Between a spinning steel nozzle and a fixed aluminium ring, this part closes the ring's vapour channel and leaves only a narrow slot at the bottom as its outlet. With heights from the nozzle's tip, the nozzle is 25 mm across up to 21.2 mm, and from there the spindle widens from 25.5 mm to 36 mm at 32 mm; the ring's bore is 29 mm at height 1.5, 30.4 mm from 3.4 up to 21 except where the channel opens at 10 to 19, and 32.5 mm above that, with a step at 21 to seat on. The slot should be 0.7 mm wide all round, the ring may warm by 100 K, a knock can push this part against the nozzle, and 150 are made a year.

A knock must not weld the liner to a steel nozzle turning at speed, so it is phosphor bronze, turned from tube. Its 27 mm bore leaves 1 mm round the nozzle, and its 29 mm outside leaves the 0.7 mm slot. At the bottom the outside tapers to 27.6 mm, in step with the ring's own taper, so the slot stays 0.7 mm wide along the radius while it turns inward; square to its leaning walls that is 0.7 × cos 20° = 0.66 mm.

Only the head touches the ring. It is 32.58 mm in a 32.5 mm seat, 0.08 mm tight at nominal size. Aluminium grows about 4 millionths per kelvin more than bronze, so 100 K takes away 32.5 × 100 × 0.000004 = 0.013 mm and the press holds. The step at 21 mm sets the height.

Inside the head the bore flares to 31.5 mm, because the spindle widens there and the gap must stay at about 1 mm. Lip, press seat and bore are turned in one chucking, so that slot and gap are even.

The model, in OpenSCAD:

```openscad
// Ring liner. Bronze, which does not gall if a knock lays it on the nozzle.
//
// The constants' heights count from the nozzle's tip; the solid's z = 0 is its lower end, 1.5 mm above the tip.

$fn = 96;

LEAD = 0.5;  // lead-in chamfer
RING_Z = 1.5;

// walls off the channel, and stands 1 mm clear of the nozzle
LINER_BORE = 27;
LINER_D = 29;
LINER_HEAD_D = 32.5;
LINER_SEAT_Z = 21;
LINER_TOP = 25;
LINER_FIT = 0.08;  // its head stays tight in the warm aluminium ring

// the channel's only outlet leans toward the jet
SLOT_W = 0.7;
SLOT_LEAN = 20;
SLOT_Z = RING_Z + round(10 * SLOT_W / tan(SLOT_LEAN)) / 10;

// outside, from the lower end up
LINER_OUT = [
    [LINER_D / 2 - SLOT_W, RING_Z],
    [LINER_D / 2, SLOT_Z],
    [LINER_D / 2, LINER_SEAT_Z],
    [LINER_HEAD_D / 2 - 0.2, LINER_SEAT_Z],
    [(LINER_HEAD_D + LINER_FIT) / 2, LINER_SEAT_Z + LEAD],
    [(LINER_HEAD_D + LINER_FIT) / 2, LINER_TOP]
];

// inside, from the top down
LINER_IN = [
    [LINER_HEAD_D / 2 - LEAD, LINER_TOP],
    [LINER_BORE / 2, LINER_SEAT_Z - LEAD],
    [LINER_BORE / 2, RING_Z]
];

module liner() {
    translate([0, 0, -RING_Z])
        rotate_extrude()
            polygon(concat(LINER_OUT, LINER_IN));
}

liner();
```
